- Passes cutting oil from a fixed hose into a turning arbor, at up to 540 rpm and only about 0.04 bar.
- Heights in mm above the arbor's shoulder, which is 38 in diameter.
- Arbor: 31.9 in diameter up to 24, then tapering in. An oil groove runs round it from 7.2 to 12.2.
- The spindle's nose is at 29 and turns too.
- A 5 mm rod with an M5 end comes in radially at 22.5 and keeps the ring from turning.
- Hose nipple: M5, thread 4.5 long, 45 degrees round from the rod.
- Seals to use: O-rings 32 × 2.
- Chips and oil all round. 2,000 a year.

With so little pressure, the seals matter less than free running. The ring is brass, which runs well on a steel arbor if they touch, and is turned from bar and nickel plated. Its bore is 32 mm, 0.1 mm over the arbor. The length of 27 mm leaves 2 mm in all between shoulder and spindle nose.

An O-ring lies on each side of the arbor's groove, 12.4 mm apart. Their grooves are 35.3 mm across, which leaves 1.7 mm for a 2 mm section: a squeeze of 15 %, enough to seal without much drag. Between them a channel 5.6 mm wide collects the oil, and the nipple's thread opens into it.

The outside is 44 mm, so the wall at that channel is 4.75 mm, just enough for the nipple's thread. The rod's thread lies above the upper seal, where a leak cannot start.

The part in CadQuery (millimetres):

```python
"""Coolant ring. Heights count up from its lower face, 0.2 above the arbor's shoulder."""

import math
import cadquery as cq


def polar(radius, angle, centre=(0, 0)):
    return centre[0] + radius * math.cos(math.radians(angle)), centre[1] + radius * math.sin(math.radians(angle))


RING_D, RING_BORE, RING_L, RING_PORT, O_RINGS = 44, 32, 27, 9.5, (3.3, 15.7)
STAY_ANGLE = 90
STAY_Z = 22.3
NIPPLE_ANGLE = 135
TAP = 5  # threads at their major diameter

RING_GROOVES = [(35.3, z - 1.35, 2.7) for z in O_RINGS] + [(34.5, RING_PORT - 2.8, 5.6)]
RING_HOLES = [(STAY_ANGLE, STAY_Z), (NIPPLE_ANGLE, RING_PORT)]  # only the nipple's lies between the seals

coolant = (
    cq.Workplane("XY")
    .circle(RING_D / 2)
    .circle(RING_BORE / 2)
    .extrude(RING_L)
    .faces("|Z")
    .edges()
    .chamfer(0.5)
)

for d, z, w in RING_GROOVES:
    coolant = coolant.cut(cq.Workplane("XY", origin=(0, 0, z)).circle(d / 2).extrude(w))

for angle, z in RING_HOLES:
    radial = cq.Plane(origin=(0, 0, z), xDir=(0, 0, 1), normal=(*polar(1, angle), 0))
    coolant = coolant.cut(cq.Workplane(radial).circle(TAP / 2).extrude(RING_D / 2 + 1))

result = coolant
```
